Three rollers on each side press a robot's track onto the glass. Each runs on an axle held at one end only, because the track has to slip on from the open side. That makes six per robot and 1,800 a year.

Datum: the outer face of the 4 mm rail that carries it. An M10 nut sits in a 14 mm hole in the rail, with its thread from 3 to 11.5 mm behind the face. The roller is 74 mm long and starts 6 mm out. It has a 10 x 26 x 8 ball bearing flush with each end, inner rings 15 mm across, and a 22 mm bore between. It must be retained with a little end play. A skirt closes the space at 106.5 mm, but it is fitted later.

When the robot tips over a module's edge, one roller can carry 245 N. It works in dirty water, and the axle must go in and out from the open side.

One-sided support makes bending the main question. With 245 N at the roller's middle, the 10 mm journal sees 245 x 37 = 9.1 N m where it begins, or 92 MPa. Stainless 303 carries that and doesn't rust under the bearings.

I turn it from 19 mm hexagon bar. Four millimetres of the hexagon stay as a collar, so a deep socket reaching over the axle can tighten it. The axle stands 83 mm out from the rail, and a common deep socket, about 80 mm long in all, stops on its end. It takes a tubular box spanner, or a socket with more than 83 mm clear inside. The collar also spans the 14 mm hole and bears on the rail around it. It has to be tight, so that this face takes the moment and not the thread.

The M10 stud is 14 mm long and fills the nut. A 14 mm shoulder up to 6 mm touches only the bearing's inner ring. The journal is 9.98 mm, a slip fit, and a circlip groove leaves 0.4 mm of end play, of which 0.1 mm is the clip's own play in the groove.

The model, in FreeCAD:

```python
"""Roller axle. A deep socket on its hexagon screws it into the rail, and the roller then slips on."""

import math

import FreeCAD as App
import Part
from FreeCAD import Vector

TRACK_X = 244
TRACK_W = 80
TRACK_MID = TRACK_X + TRACK_W / 2
ROLLER_L = 74
ROLLER_X = TRACK_MID - ROLLER_L / 2
RAIL_X = 241
STUD_D, STUD_L, ROLLER_HEX, ROLLER_PLAY = 10, 14, 19, 0.3
B6000 = (10, 26, 8, 15.1)
CLIP10 = (9.6, 1, 1.8)
SLIP = 0.02
LEAD = 0.5

ROLLER_COLLAR = 4

seat = ROLLER_X - RAIL_X
end = seat + ROLLER_L + 3
stud_r = STUD_D / 2
collar_r = (ROLLER_HEX + 6) / 2
shoulder_r = (B6000[0] + 4) / 2
shaft_r = (B6000[0] - SLIP) / 2
groove_r = CLIP10[0] / 2
groove_start = seat + ROLLER_L + ROLLER_PLAY
groove_end = groove_start + CLIP10[1] + 0.1

# Half section as (radius, z); the hexagon trims the collar
section = [
    (0, -STUD_L),
    (stud_r - LEAD, -STUD_L),
    (stud_r, -STUD_L + LEAD),
    (stud_r, 0),
    (collar_r, 0),
    (collar_r, ROLLER_COLLAR),
    (shoulder_r, ROLLER_COLLAR),
    (shoulder_r, seat - LEAD),
    (shoulder_r - LEAD, seat),
    (shaft_r, seat),
    (shaft_r, groove_start),
    (groove_r, groove_start),
    (groove_r, groove_end),
    (shaft_r, groove_end),
    (shaft_r, end - LEAD),
    (shaft_r - LEAD, end),
    (0, end),
]
points = [Vector(r, 0, z) for r, z in section]
profile = Part.Face(Part.makePolygon(points + points[:1]))
axle = profile.revolve(Vector(0, 0, 0), Vector(0, 0, 1), 360)

corner_r = ROLLER_HEX / 2 / math.cos(math.radians(30))
corners = [
    Vector(corner_r * math.cos(math.radians(60 * i)), corner_r * math.sin(math.radians(60 * i)), -2 * ROLLER_L)
    for i in range(6)
]
hexagon = Part.Face(Part.makePolygon(corners + corners[:1])).extrude(Vector(0, 0, 4 * ROLLER_L))
axle = axle.common(hexagon).removeSplitter()

result = axle
Part.show(result)
```
